We need the pinion for a small servo motor, 10,000 a year. Take the motor's mounting face as z = 0. The shaft is 2 mm and ends at z = 6; from z = 2.6 up it is knurled to 2.04 mm. The motor's boss ends at z = 1.7.

It drives a 60-tooth brass wheel, module 0.4, 20 degrees, shifted in by 0.35 modules. The wheel's axis is 14.2 mm away and its teeth lie from z = 3.8 to 5.6. The motor stalls at 30 mN m and runs at up to 13,200 rpm, in grease.

The motor is fitted with the pinion already on it, up through a 6.45 mm hole. Above that the pinion runs in a blind room that narrows to 6.0 mm at its top, z = 6.5.

The 14.2 mm centre at module 0.4 means 71 teeth in all, so the pinion has 11. It is shifted out by 0.35 modules to match the wheel, which also all but removes the undercut that 11 teeth would have.

The load is light: 30 mN m / 2.2 mm = 13.6 N, or about 57 MPa at the root over the wheel's 1.8 mm face. Brass is enough, and it turns, reams and hobs easily.

The tips measure 5.48 mm, so the pinion passes the 6.45 mm hole and clears the room above. The 2 mm bore is pressed on the 2.04 mm knurl and leaves 0.84 mm of wall under the tooth gaps. At 3.5 mm long, from z = 2.6 to 6.1, it uses the whole knurl and overlaps the wheel on both sides. The bore's edges are chamfered to start the press, and the tooth ends are broken.

CAD program (FreeCAD, mm):

```python
"""Motor pinion. Its lower end is at z = 0 here, which is 2.6 mm above the motor's mounting face."""

import math

import FreeCAD as App
import Part
from FreeCAD import Vector

MODULE, COUNT, BACKLASH = 0.4, 11, 0.04
PRESSURE_ANGLE, SHIFT = 20, 0.35  # pinions are shifted out
EDGE = 0.3
MOTOR_PINION_L = 3.5
MOTOR_SHAFT_D = 2

pitch = MODULE * COUNT / 2
base = pitch * math.cos(math.radians(PRESSURE_ANGLE))
tip = pitch + MODULE * (1 + SHIFT)  # the motor's pinion keeps its full tips
root = pitch + MODULE * (SHIFT - 1.25)
edge = min(MODULE / 2, EDGE)  # chamfer on the ends of the teeth


def polar(radius, angle):
    return Vector(radius * math.cos(angle), radius * math.sin(angle), 0)


def tan(degrees):
    return math.tan(math.radians(degrees))


def half(radius):
    """Half the angle of a tooth at that radius."""
    involute = lambda a: math.tan(a) - a
    thickness = MODULE * (math.pi / 2 + 2 * SHIFT * tan(PRESSURE_ANGLE)) - BACKLASH
    return thickness / (2 * pitch) + involute(math.radians(PRESSURE_ANGLE)) - involute(math.acos(min(base / radius, 1)))


def profile():
    """Face of the involute teeth; the first tooth points along +x."""
    step, foot = 2 * math.pi / COUNT, root + MODULE / 4
    middle = (base + tip) / 2

    def flank(r, side, k):
        return polar(r, k * step + side * half(r))

    curves = []
    for k in range(COUNT):
        curves += [
            Part.LineSegment(flank(foot, -1, k), flank(base, -1, k)),
            Part.Arc(flank(base, -1, k), flank(middle, -1, k), flank(tip, -1, k)),
            Part.Arc(flank(tip, -1, k), polar(tip, k * step), flank(tip, 1, k)),
            Part.Arc(flank(tip, 1, k), flank(middle, 1, k), flank(base, 1, k)),
            Part.LineSegment(flank(base, 1, k), flank(foot, 1, k)),
            Part.Arc(flank(foot, 1, k), polar(root, (k + 0.5) * step), flank(foot, -1, k + 1)),
        ]
    return Part.Face(Part.Wire([c.toShape() for c in curves]))


part = profile().extrude(Vector(0, 0, MOTOR_PINION_L))

# 45 degree cones take the corners off the tooth ends
narrow = tip - edge
wide = narrow + MOTOR_PINION_L
part = part.common(Part.makeCone(narrow, wide, MOTOR_PINION_L))
part = part.common(Part.makeCone(wide, narrow, MOTOR_PINION_L))

part = part.cut(Part.makeCylinder(MOTOR_SHAFT_D / 2, MOTOR_PINION_L + 2, Vector(0, 0, -1)))
rims = [e for e in part.Edges if isinstance(e.Curve, Part.Circle) and abs(e.Curve.Radius - MOTOR_SHAFT_D / 2) < 1e-4]
result = part.makeChamfer(EDGE, rims)
Part.show(result)
```
